The lower half of a toy snake's neck links head and body and holds the power switch and charging socket (x from the front pivot, y from the middle, z from the floor, mm; 200,000 a year). The head's floor, z 4.4 to 5.6, has a 3.2 pivot hole at x 0 and swings ±20°; the first ring has the same hole at x 31, its inner face at z 5.4, and swings ±15°; the upper half meets this one at z 11, with 3.8 mm screw bosses that reach down to z 10.2 at x 7.7 and 23.3, y ±7.8, for 1.7 x 6 screws. The switch, 8.5 x 3.7, seats at z 7.2 at x 15.5, y 7.2 with a 2 x 1.5 lever pointing down and moving 2 mm, the socket, 6 x 4 with a 3 mm nose pointing down, seats level with it at y -7.6 for a 2 mm plug, ribs on the upper half hold both down, a 2.6 mm cable sleeve runs forward at y 0, z 14.5, and the joints carry the 68 g snake when it is lifted by the tail.

Two electrical parts and two pivots have to share a piece about 37 mm long, so it is an open half shell that can be loaded from above. It is moulded in ABS, which is tough and a little springy, as the snapped rear joint needs.

A narrow collar at each end tucks into its neighbour and carries a 3 mm peg on a lug 2.3 mm thick. The front peg is plain, since the head closes round it. The rear peg catches in the ring by 0.7 mm and has a sloped face that spreads the ring on the way in.

Switch and socket drop into pockets 0.2 mm larger than themselves. The lever's window is 6 x 2.8 mm and the plug's hole 3.2 mm; the cavity forms both, with the screw wells. Each well ends in a 1.4 mm floor under the upper half's boss.

A forked rib holds the cable sleeve near the front pivot, where the leads move least. Its slot is open above and 0.04 mm wider than the sleeve, so the sleeve is glued in. Between the collars and clear of the pockets the belly is 1.4 to 2.0 mm thick, ribs included. Under the seats it is up to 2.8 mm, but the socket's pocket cuts into the flank and leaves only 0.5 to 0.8 mm along its lower outer edge. The socket, its hole and the upper half's rib over it should move 0.5 mm toward the middle, which leaves about 0.9 mm there. Where each collar joins the skin, a band 2.9 mm long is solid and 3.6 to 4 mm thick; these two bands cool last and may sink a little.

The part in CadQuery (millimetres):

```python
"""Neck belly."""

import math
import cadquery as cq

WALL = 1.2  # head shells
RING_WALL, BELLY_MORE = 1.2, 0.3  # the belly is thicker, as it takes most of a hinge's load
DRAFT = 0.7
SLIP = 0.2  # round a peg or in a pocket that only locates
SPIGOT = 0.8  # a boss or an ear reaches this far into the boss under it
CLEAR_D = 1.9
WELL_D = 3.8
BOSS_D = 3.8
WELL_FLOOR = 1.4
THROAT = 4.4  # chin where the neck goes in
BODY = [(50, 11.7, 4.6, 11), (70, 11.7, 4.3, 11), (89, 12, 3.7, 11), (112, 12.8, 2.8, 9.4)]  # place, half width, belly, height of the widest line
NECK_PIVOT, NECK_L, PITCH = 54.5, 31, 13.5
STATIONS = [NECK_PIVOT, NECK_PIVOT + NECK_L]
SWING, HEAD_SWING = 15, 20  # each way from straight: a ring, and the head on the neck
EDGE, GAP = 3, 0.2  # from a pivot to the end of its ring; between two rings on the centre line
PEG_D = 3
PEG_SUNK = 0.2
LUG_PLAY, THROAT_PLAY = 0.15, 0.2  # over and under a collar: in a ring, and in the head
HINGES = [(RING_WALL, 0), (1.2, 0.7)]  # wall and grip at each station
LUG_R, LUG_ROOT, LUG_T, COLLAR_TO = 2.8, 4, 2.3, 6
COLLAR_EDGE = [(2.6, 6), (-1.4, 13)]  # in plan: it reaches forward at the flanks to close the gap of a bend
COLLAR_WALL, COLLAR_SWAY = 1.2, 1.5  # a collar is this much narrower at each flank, so that its shoulders swing clear of the arch round it
SCALE_L, RIB_HIGH = PITCH / 4, 0.24
FINE = 4  # points of the skin on one scale
NECK_SCREWS = [(x, y) for x in (7.7, NECK_L - 7.7) for y in (-7.8, 7.8)]
SWITCH_AT, SOCKET_AT, NECK_SEAT = (NECK_L / 2, 7.2), (NECK_L / 2, -7.6), 7.2
SWITCH_L = 8.5
SWITCH_W = 3.7
SWITCH_WINDOW = (6, 2.8)
SOCKET_L = 6
SOCKET_W = 4
PLUG_HOLE_D = 3.2
SLEEVE_D = 2.6
SLEEVE_Z = 14.5
FORK_RIB = (7.4, 8.4, 2.6)
SLOPE = math.tan(math.radians(DRAFT))
FAR = 30  # beyond any one piece


def between(rows, x):
    """The row at x, on smooth curves that pass through the given rows and never overshoot them."""
    k = min(max(sum(r[0] <= x for r in rows) - 1, 0), len(rows) - 2)
    rate = lambda i: [(b - a) / (rows[i + 1][0] - rows[i][0]) for a, b in zip(rows[i], rows[i + 1])]
    slope = lambda i: [2 * p * q / (p + q) if p * q > 0 else 0 for p, q in zip(rate(max(i - 1, 0)), rate(min(i, len(rows) - 2)))]
    h = rows[k + 1][0] - rows[k][0]
    t = (x - rows[k][0]) / h
    return [(1 + 2 * t) * (1 - t) ** 2 * a + t * (1 - t) ** 2 * h * p + t * t * (3 - 2 * t) * b + t * t * (t - 1) * h * q
            for a, b, p, q in zip(rows[k], rows[k + 1], slope(k), slope(k + 1))]


def steps(a, b, count):
    return [a + (b - a) * k / count for k in range(count + 1)]


def fade(value, none, full):
    return min(max((value - none) / (full - none), 0), 1)


def bow(start, end, leave, arrive, reach, count):
    """Evenly spaced points of a curve that leaves start and arrives at end at these angles."""
    out = lambda p, angle, far: (p[0] + far * math.cos(math.radians(angle)), p[1] + far * math.sin(math.radians(angle)))
    poles = [start, out(start, leave, reach[0]), out(end, arrive, -reach[1]), end]
    at = lambda t: [sum(math.comb(3, i) * t ** i * (1 - t) ** (3 - i) * p[c] for i, p in enumerate(poles)) for c in (0, 1)]
    run = [(0, 0)]
    for t in steps(0, 1, 16)[1:]:
        run.append((run[-1][0] + math.dist(at(run[-1][1]), at(t)), t))
    return [at(between(run, s)[1]) for s in steps(0, run[-1][0], count)]


def across(x, half):
    """A half section from the right rim to the centre line, completed to the left rim."""
    return [cq.Vector(x, y, z) for y, z in half] + [cq.Vector(x, -y, z) for y, z in half[-2::-1]]


def lofted(grid):
    """A solid through the rows of a grid and its flat seam.
    Grids of 6 k + 2 rows loft as cubic splines; some other counts ripple."""
    wires = []
    for row in grid:
        curve = cq.Edge.makeSpline(row, parameters=list(range(len(row))))
        wires.append(cq.Wire.assembleEdges([curve, cq.Edge.makeLine(row[-1], row[0])]))
    return cq.Workplane(obj=cq.Solid.makeLoft(wires))


def pillars(points, d, tip, root):
    """Drafted round posts or holes along z, d across at the tip and wider at the root."""
    height = abs(root - tip)
    post = cq.Solid.makeCone(d / 2 + SLOPE * height, d / 2, height, cq.Vector(0, 0, root), cq.Vector(0, 0, tip - root))
    return cq.Workplane("XY").pushPoints(points).eachpoint(lambda loc: post.moved(loc), True, True)


def pocket(at, length, width, tip, root, corner=0):
    """A drafted rib or pocket along z, of these sizes at the tip and wider at the root."""
    sections = []
    for z, more in ((tip, 0), (root, SLOPE * abs(root - tip))):
        section = cq.Sketch().rect(length + 2 * more, width + 2 * more)
        if corner:
            section = section.vertices().fillet(corner + more)
        sections.append(section.moved(cq.Location(cq.Vector(*at, z))))
    return cq.Workplane("XY").placeSketch(*sections).loft(ruled=True)


def sweep_back(station):
    """How far the ends of two rings are cut back, so that they meet at full swing."""
    swing = HEAD_SWING if station == NECK_PIVOT else SWING
    return math.tan((math.radians(swing) - GAP / between(BODY, station)[1]) / 2)


def vee(x, sweep):
    """Half of an end in plan, from the centre line outward."""
    return [(x, 0), (x + sweep * FAR * 0.7, FAR * 0.7)]


def between_ends(front, rear, widest):
    """What lies between two ends, each given by its half in plan and drafted away from the widest line."""
    wires = []
    for rise in (-FAR, 0, FAR):
        half = [(x + SLOPE * abs(rise), y) for x, y in front] + [(x - SLOPE * abs(rise), y) for x, y in rear[::-1]]
        outline = [(x, -y) for x, y in half if y] + half[::-1]
        wires.append(cq.Wire.makePolygon([cq.Vector(x, y, widest + rise) for x, y in outline], close=True))
    return cq.Workplane(obj=cq.Solid.makeLoft(wires, True))


def body_row(x, row):
    half, belly, widest = row
    return across(x, bow((half, widest), (0, belly), -94, 180, (0.8 * (widest - belly), 0.7 * half), 10))


def body_skin(origin, xs):
    """The outside through the places xs, with ribs on the belly; its end rows and its rims stay plain."""
    grid = [body_row(x, between(BODY, origin + x)[1:]) for x in xs]
    out = [grid[0]]
    for i in range(1, len(grid) - 1):
        row, moved = grid[i], [grid[i][0]]
        for j in range(1, len(row) - 1):
            normal = (grid[i + 1][j] - grid[i - 1][j]).cross(row[j + 1] - row[j - 1]).normalized()
            height = RIB_HIGH * (abs(math.sin(math.pi * i / FINE)) - 0.6) * fade(-normal.z, 0.15, 0.6)
            moved.append(row[j] + normal * height)
        out.append(moved + [row[-1]])
    return lofted(out + [grid[-1]])


def along(start, end):
    count = 6 * math.ceil(((end - start) * FINE / SCALE_L - 1) / 6) + 1
    return steps(start, start + count * SCALE_L / FINE, count)


def hinge_sizes(station):
    """Wall and grip at this pivot."""
    return HINGES[STATIONS.index(station)]


def tightest(start, end, inset, sway=0):
    """The section that lies inside the body by inset all the way from start to end."""
    half, belly, widest = zip(*(between(BODY, x)[1:] for x in (start, end)))
    return min(half) - inset - sway, max(belly) + inset + BELLY_MORE, sum(widest) / 2


def tube(row, start, end, past=0):
    """One section from start to end, carried on past the seam."""
    grid = [body_row(x, row) for x in (start, end)]
    if past:
        up = cq.Vector(0, 0, past)
        grid = [[points[0] + up, *points, points[-1] + up] for points in grid]
    return lofted(grid)


def collar_row(station):
    half, belly, _ = tightest(station - EDGE, station + EDGE, hinge_sizes(station)[0] + LUG_PLAY + SLOPE * 2 * EDGE, COLLAR_SWAY)
    if station == NECK_PIVOT:
        belly = THROAT + WALL + THROAT_PLAY
    return half, belly, between(BODY, station + EDGE)[3]


def peg(station, top):
    """The lower peg. One that snaps has a ramp in front, which spreads the next ring."""
    wall, grip = hinge_sizes(station)
    if station == NECK_PIVOT:
        low = THROAT + PEG_SUNK
    else:
        low = tightest(station - EDGE, station - EDGE, wall)[1] - grip
    profile = [(-PEG_D, low + 2 * grip), (0, low), (PEG_D, low), (PEG_D, top), (-PEG_D, top)]
    return (
        cq.Workplane("XZ").polyline(profile).close().extrude(PEG_D, both=True)
        .intersect(cq.Workplane("XY").circle(PEG_D / 2).extrude(FAR))
    )


def collar(station):
    """The collar that tucks into the next ring, its lug and its peg, still solid."""
    row = collar_row(station)
    lug = (
        cq.Workplane("XY")
        .moveTo(0, -LUG_R)
        .lineTo(EDGE, -LUG_ROOT)
        .lineTo(EDGE, LUG_ROOT)
        .lineTo(0, LUG_R)
        .threePointArc((-LUG_R, 0), (0, -LUG_R))
        .close()
        .extrude(FAR)
    )
    plan = between_ends(COLLAR_EDGE, [(FAR, COLLAR_EDGE[-1][1])], row[2]).union(lug)
    return tube(row, -LUG_R - 0.5, COLLAR_TO - 0.3).intersect(plan).union(peg(station, row[2] - 1))


def collar_room(station):
    half, belly, widest = collar_row(station)
    return tube((half - COLLAR_WALL, belly + LUG_T, widest), -EDGE - 1, COLLAR_TO + 1, 1.2)


def neck_room():
    """The room in the lower half of the neck, between its two collars."""
    row = tightest(NECK_PIVOT + COLLAR_TO, NECK_PIVOT + NECK_L - COLLAR_TO, RING_WALL)
    ends = between_ends([(COLLAR_TO + 0.1, FAR)], [(NECK_L - COLLAR_TO - 0.1, FAR)], row[2] + 2)
    return tube(row, COLLAR_TO, NECK_L - COLLAR_TO, 1.5).intersect(ends)


NECK_SEAM = between(BODY, NECK_PIVOT)[3]
NECK_JOINT = NECK_SEAM - SPIGOT


def at_rear(part):
    return part.rotate((0, 0, 0), (0, 0, 1), 180).translate((NECK_L, 0, 0))


def neck_half():
    rear = STATIONS[1]
    ends = between_ends(vee(EDGE + GAP, sweep_back(NECK_PIVOT)), vee(NECK_L - EDGE - GAP, -sweep_back(rear)), NECK_SEAM + 1)
    return (
        body_skin(NECK_PIVOT, along(EDGE - 0.3, NECK_L - EDGE + 0.3))
        .intersect(ends)
        .union(collar(NECK_PIVOT))
        .union(at_rear(collar(rear)))
        .cut(neck_room())
        .cut(collar_room(NECK_PIVOT))
        .cut(at_rear(collar_room(rear)))
    )


def neck_fill():
    """Out to the middle of the neck's wall: bosses and ribs end there."""
    row = tightest(NECK_PIVOT + EDGE, NECK_PIVOT + NECK_L - EDGE, RING_WALL / 2)
    return tube(row, EDGE + 2.1, NECK_L - EDGE - 2.1, 1.5)


def neck_pockets():  # switch and socket stand in these
    switch = pocket(SWITCH_AT, SWITCH_L + SLIP, SWITCH_W + SLIP, NECK_SEAT, NECK_SEAM + 1)
    return switch.union(pocket(SOCKET_AT, SOCKET_L + SLIP, SOCKET_W + SLIP, NECK_SEAT, NECK_SEAM + 1))


def neck_openings():
    window = pocket(SWITCH_AT, *SWITCH_WINDOW, NECK_SEAT + 0.5, 0, 0.3)
    return window.union(pillars([SOCKET_AT], PLUG_HOLE_D, NECK_SEAT + 0.5, 0))


def screw_wells(points, top):
    """Sunk from the outside to a floor below top, with the screw's clearance hole."""
    holes = cq.Workplane("XY", origin=(0, 0, top)).pushPoints(points).circle(CLEAR_D / 2).extrude(2, both=True)
    return pillars(points, WELL_D - 0.1, top - WELL_FLOOR, 0).union(holes)


inside = (
    pillars(NECK_SCREWS, BOSS_D + SLIP + 2 * RING_WALL, NECK_SEAM, 0)
    .union(pocket(SWITCH_AT, 2 * NECK_SCREWS[0][0] - 4, SWITCH_W + SLIP + 2 * RING_WALL, NECK_SEAT + 1.8, 0))
    .union(pocket(SOCKET_AT, 2 * NECK_SCREWS[0][0] - 4, SOCKET_W + SLIP + 2 * RING_WALL, NECK_SEAT + 1.8, 0))
    .intersect(neck_fill())
)

fork_top = SLEEVE_Z + SLEEVE_D / 2
sleeve_slot = (
    cq.Workplane("YZ", origin=(0, 0, fork_top))
    .slot2D(2 * SLEEVE_D + 0.04, SLEEVE_D + 0.04, 90)
    .extrude(NECK_L)
)
fork = pocket(
    ((FORK_RIB[0] + FORK_RIB[1]) / 2, 0), FORK_RIB[1] - FORK_RIB[0], 2 * FORK_RIB[2],
    fork_top, between(BODY, NECK_PIVOT)[2] + RING_WALL / 2,
).cut(sleeve_slot)

belly = (
    neck_half()
    .union(inside)
    .union(fork)
    .cut(neck_pockets())
    .cut(neck_openings())
    .cut(pillars(NECK_SCREWS, BOSS_D + SLIP, NECK_JOINT, NECK_SEAM + 1))
    .cut(screw_wells(NECK_SCREWS, NECK_JOINT))
)

result = belly
```
